- Needed: 200,000 a year.
- What it does: keeps the soft rubber neck of a vacuum cup from spreading, so that the neck stays on a metal stem.
- Datum: the neck's flat shoulder, 24 mm across, on which the part rests. Stay inside that diameter.
- Seat: a groove in the rubber, 18.4 mm across its floor, from 0 to 2.6 mm above the shoulder.
- Above the seat: a rubber head 19.4 mm across and 2.4 mm high, its top edge rounded to R0.6. The part goes on over this head, pushed straight down with soap, and must not come off or rattle.
- Inside the neck: a 6.5 mm throat from 0.1 to 2.1 mm above the shoulder. A 10 mm flange is forced through it once, then pulls back against it with up to 54 N.
- It must not cut the rubber, at -20 to 110 °C.

The part has to be stiff in hoop, also on hot work, so it is a closed ring of glass-filled polyamide. A split ring would open under the very load it is there for. At this volume it is injection moulded.

The bore is 18 mm, 0.4 mm under the groove's floor, so the ring squeezes the rubber and doesn't rattle. The head then stands 0.7 mm a side over the bore and catches on the ring's flat top.

To pass that head, the lower 1.3 mm of the bore is a cone that opens to 19.2 mm. The head's flat top is 19.4 - 2 × 0.6 = 18.2 mm, so the ring centres itself from 0.5 mm off and wedges the rubber inward. The cone leaves only the upper half of the bore straight.

The outside is 20 mm, with a crown of 0.05 mm that gives draft both ways from a parting at mid-height. Edges at the bore and foot are rounded to 0.15 mm, so that they don't cut the neck.

The model, in OpenSCAD:

```openscad
// Neck ring.

$fn = 96;

RING_D = 20;
RING_H = 2.6;
RING_CROWN = 0.05;
RING_R = 0.4;
RING_BORE = 18;  // the head stands 0.7 a side over it, and catches on the ring's flat top
RING_MOUTH = 19.2;  // the entry cone underneath opens wider than the head's flat top, and wedges the head inward
RING_LEAD = 1.3;
RING_EDGE = 0.15;  // on the bore's edges and the foot, so that they don't cut the rubber

bore = RING_BORE / 2;
mouth = RING_MOUTH / 2;

crown_r = (pow(RING_H / 2, 2) + pow(RING_CROWN, 2)) / (2 * RING_CROWN);  // the outside's arc, from foot to top
crown_x = RING_D / 2 - crown_r;
lead_angle = atan((mouth - bore) / RING_LEAD);  // the entry cone, from upright

// angle on the crown's arc where a fillet of radius r, centred at height y, runs into it
function crown_angle(r, y) = asin((y - RING_H / 2) / (crown_r - r));

module crown_fillet(r, y) {
    a = crown_angle(r, y);
    translate([crown_x + (crown_r - r) * cos(a), y]) circle(r);
}

module crown(steps = 16) {
    from = crown_angle(RING_EDGE, RING_EDGE);
    to = crown_angle(RING_R, RING_H - RING_R);
    polygon([for (i = [0:steps])
        let (a = from + (to - from) * i / steps)
        [crown_x + crown_r * cos(a), RING_H / 2 + crown_r * sin(a)]]);
}

module section() {
    hull() {
        // top, bore, entry cone, foot
        translate([bore + RING_EDGE, RING_H - RING_EDGE]) circle(RING_EDGE);
        translate([bore + RING_EDGE, RING_LEAD + RING_EDGE * tan(lead_angle / 2)]) circle(RING_EDGE);
        translate([mouth + RING_EDGE * tan(45 - lead_angle / 2), RING_EDGE]) circle(RING_EDGE);
        crown_fillet(RING_EDGE, RING_EDGE);
        crown();
        crown_fillet(RING_R, RING_H - RING_R);
    }
}

rotate_extrude() section();
```
